The camera head turns on a fixed neck in two bearings 18 mm apart. The rear one sits in the roll housing. Your part carries the front one and the roll motor, and keeps loose leads away from the gears behind it.

Datum is the housing's front face on the roll axis, forward positive. The housing is 57.95 mm across and has a 36 mm bore. Its front face has four M2.5 threads on a 46 mm circle: two lie 50 degrees either side of the top, two 35 degrees either side of the bottom. The lower two screws also hold the slip ring's fork, on 8 mm spacers that stand on your part. The front bearing, 15 x 24 x 5, lies from 4 to 9 mm. A spacer of 18.5 mm on the neck passes through your part. A disc spring behind it reaches to -2.4 mm and doesn't turn with you.

The motor is 12 mm in diameter with a 1 mm flat on top. Its axis is 20 mm above the roll axis, its face at -2 mm, and its torque 0.3 N m at most.

The unit slides into the head's 58 mm bore, part of which an O-ring seals on, and is held through the head's 3 mm side walls by two M3 screws, one from each side, level with the roll axis and at 4.5 mm. Head and gauge weigh 1.9 kg, with their centre some 70 mm ahead of the rear bearing. Dry inside; 100 a year.

Both bearings must share one axis, so the part is a turned ring whose short spigot, 35.96 mm across and 2 mm long, centres in the housing's bore. It ends 0.4 mm before the spring and closes off the gears. 6061-T6 is ample: the front bearing carries about 19 N × 70 / 18 = 74 N.

The ring is 9 mm thick. The bearing seat is 23.99 mm, 5 mm deep from the front, and ends on a shoulder with a 21.5 mm bore. That catches only the outer ring and clears the spacer by 1.5 mm.

The motor's 12.1 mm hole is drilled on the mill and leaves about 2 mm to the bearing seat. An M3 set screw holds the motor by its flat. It is sunk 1 mm under the skin, so it can't scratch the sealing bore.

Four through holes take the M2.5 screws to the housing. Two opposite M3 cross threads, drilled in a jig, take the screws through the head's walls.

CAD program (CadQuery, mm):

```python
"""Roll bridge. It carries the neck's front bearing and the roll motor, and shuts the gears off from the leads.
z runs forward along the roll axis from the neck's rear end, and y is up. The housing's front face, the brief's datum, is at z = 35."""

import math
import cadquery as cq

SIDES = (1, -1)


def polar(r, angle):
    return r * math.cos(math.radians(angle)), r * math.sin(math.radians(angle))


CLEARANCE = {2: 2.4, 2.5: 2.9, 3: 3.4, 4: 4.5, 5: 5.5, 6: 6.6}
SEAT = 23.99  # 6802, N7
LEAD = 0.5  # lead-in of bores and shaft ends
HEAD_Y = 32
CHAMBER_D = 58
ROLL_BEARINGS = (21, 39)
BRIDGE_X = (35, 44)
ROLL_ROOM = 36
ROLL_MODULE = 0.4
ROLL_TEETH = 83
ROLL_PINION_TEETH = 17
ROLL_CENTRES = ROLL_MODULE * (ROLL_TEETH + ROLL_PINION_TEETH) / 2
SMALL_MOTOR = (12, 38)
ROLL_MOTOR_X = 33
BRIDGE_SCREWS = [polar(23, 90 + s * 50) for s in SIDES]
FORK_SCREWS = [polar(23, s * 35 - 90) for s in SIDES]

pilot, (rear, front) = CHAMBER_D - 0.05, BRIDGE_X
middle = sum(BRIDGE_X) / 2
motor_bore = SMALL_MOTOR[0] + 0.1

# The turned body
bridge = (
    cq.Workplane("XY", origin=(0, 0, rear))
    .circle(pilot / 2)
    .extrude(front - rear)
    .faces("<Z")
    .workplane()
    .circle((ROLL_ROOM - 0.04) / 2)
    .extrude(rear - ROLL_MOTOR_X)
    .faces("<Z")
    .edges()
    .chamfer(LEAD)
    .faces(">Z")
    .workplane()
    .cboreHole(21.5, SEAT, front - ROLL_BEARINGS[1])
    .faces(">Z")
    .edges()
    .chamfer(LEAD)
)

# The roll motor's bore, and the holes for the bridge's and the fork's screws
bridge = (
    bridge.faces(">Z")
    .workplane(origin=(0, 0, front))
    .pushPoints([(0, ROLL_CENTRES)])
    .cskHole(motor_bore, motor_bore + 2 * 0.3, 90)
    .pushPoints(BRIDGE_SCREWS + FORK_SCREWS)
    .hole(CLEARANCE[2.5])
)

# The roll motor's set screw
set_hole = cq.Workplane("XZ", origin=(0, CHAMBER_D / 2, middle)).circle(3 / 2).extrude(4)

# Blind M3 thread for a plug screw, with room for the tap
thread = (
    cq.Workplane("XY", origin=(0, 0, middle))
    .polyline([
        (HEAD_Y - 2.7, 0),
        (HEAD_Y - 2.7, 3 / 2),
        (HEAD_Y - 8.8, 3 / 2),
        (HEAD_Y - 8.8, 2.5 / 2),
        (HEAD_Y - 9.6, 2.5 / 2),
        (HEAD_Y - 10.35, 0),
    ])
    .close()
    .revolve(360, (0, 0, 0), (1, 0, 0))
)

# the second cross thread is the first one, half a turn round the roll axis
result = bridge.cut(set_hole).cut(thread).cut(thread.rotate((0, 0, 0), (0, 0, 1), 180))
```
